- Right side of a cabinet parts washer: it holds hot solution below and spray above. There is no separate frame.
- Datum: turntable's axis, y to the rear, z from the floor. Outer face at x 470.
- Tank: underside z 100, front joint y -30, rear y 1020, deck's underside z 430, landing from y 370 back.
- Cabinet above it: y -30 (door seam) to 345, roof's underside z 1647.
- Fittings that pass through, outside diameter at (y, z): heaters 76 at (100, 170) and (330, 170); sensors 28 at (20, 240), (200, 235) and (995, 320); float 44 at (945, 372); spray pipe's grommet, 48.4 neck, at (205, 815).
- An 80 mm square beam ends on the inside at y 0, z 328 to 408, with up to 3335/2 + 667 000/934 = 2.4 kN.
- Alkaline detergent with rust inhibitor, 60 to 80 °C, up to z 380.
- 150 a year.

The wall has to be tank side, cabinet side and frame at once, so I make it one L-shaped blank, 1050 long and 1547 high, laser-cut from 3 mm S235. No seam then crosses it between tank and cabinet, and the roof's load runs straight down.

The worst spot for the beam's load is the strip below its end, where a sensor hole takes 28.3 of 70 mm: 2400 / (41.7 × 3) = 19 MPa. So 3 mm is ample there, and it welds readily.

The inner corner where the cabinet rises from the tank has a 25 mm radius, because a sharp one would gather stress. It ends at y 370, where the deck starts to land on the edge.

Holes for the welded couplings are 0.3 mm over their outside, enough to slip them in and still seal with a fillet weld. The pipe's hole is 48.4 mm and takes the grommet.

The outside is coated after welding. The inside stays bare, since the detergent carries an inhibitor.

CAD program (CadQuery, mm):

```python
"""Right wall. y and z count from the turntable's axis and the floor; x 0 is the inner face, 467 from the axis."""

import cadquery as cq

WALL = 3
PLATE = 4  # deck
SEAM_Y = -30  # where the door meets the cabinet
SIDE_END = 345  # rear edge of the cabinet's side
WALL_CORNER = 25  # radius where the cabinet's side rises from the tank's
TANK_REAR = 1020
TANK_Z = 100
DECK_Z = 434
ROOF_Z = 1650
FIT_UP = 0.3  # gap at a welded joint
NPT_1_2 = (21.3, 1.814, 13)
NPT_1 = (33.4, 2.209, 16)
NPT_1_1_4 = (42.2, 2.209, 17)
NPT_1_1_2 = (48.3, 2.209, 17)
NPT_2 = (60.3, 2.209, 19)
HALF_COUPLINGS = {NPT_1_2: (28, 24), NPT_1: (44, 30), NPT_1_1_4: (57, 33.5), NPT_1_1_2: (64, 39.5), NPT_2: (76, 43)}  # outside and length, ASME B16.11
PIPE_D = 42.4
FEED_Y, FEED_Z = 205, 815
HEATER_AT = [(100, 170), (330, 170)]
PROBE_AT = (20, 240)
LIMITER_AT = (200, 235)
FLOAT_AT = (945, 372)
LOW_FLOAT_AT = (995, 320)
HEATER_SOCKET, FLOAT_SOCKET, SMALL_SOCKET = (HALF_COUPLINGS[size][0] for size in (NPT_2, NPT_1, NPT_1_2))


def side_wall():
    deck, roof = DECK_Z - PLATE, ROOF_Z - WALL
    return (
        cq.Workplane("YZ")
        .polyline([(SEAM_Y, TANK_Z), (TANK_REAR, TANK_Z), (TANK_REAR, deck), (SIDE_END, deck), (SIDE_END, roof), (SEAM_Y, roof)])
        .close()
        .extrude(WALL)
        .edges(cq.selectors.NearestToPointSelector((WALL / 2, SIDE_END, deck)))
        .fillet(WALL_CORNER)
    )


wall = (
    side_wall()
    .copyWorkplane(cq.Workplane("YZ", origin=(WALL, 0, 0)))
    .pushPoints(HEATER_AT)
    .hole(HEATER_SOCKET + FIT_UP)
    .pushPoints([PROBE_AT, LIMITER_AT, LOW_FLOAT_AT])
    .hole(SMALL_SOCKET + FIT_UP)
    .pushPoints([FLOAT_AT])
    .hole(FLOAT_SOCKET + FIT_UP)
    .pushPoints([(FEED_Y, FEED_Z)])
    .hole(PIPE_D + 6)
)

result = wall
```
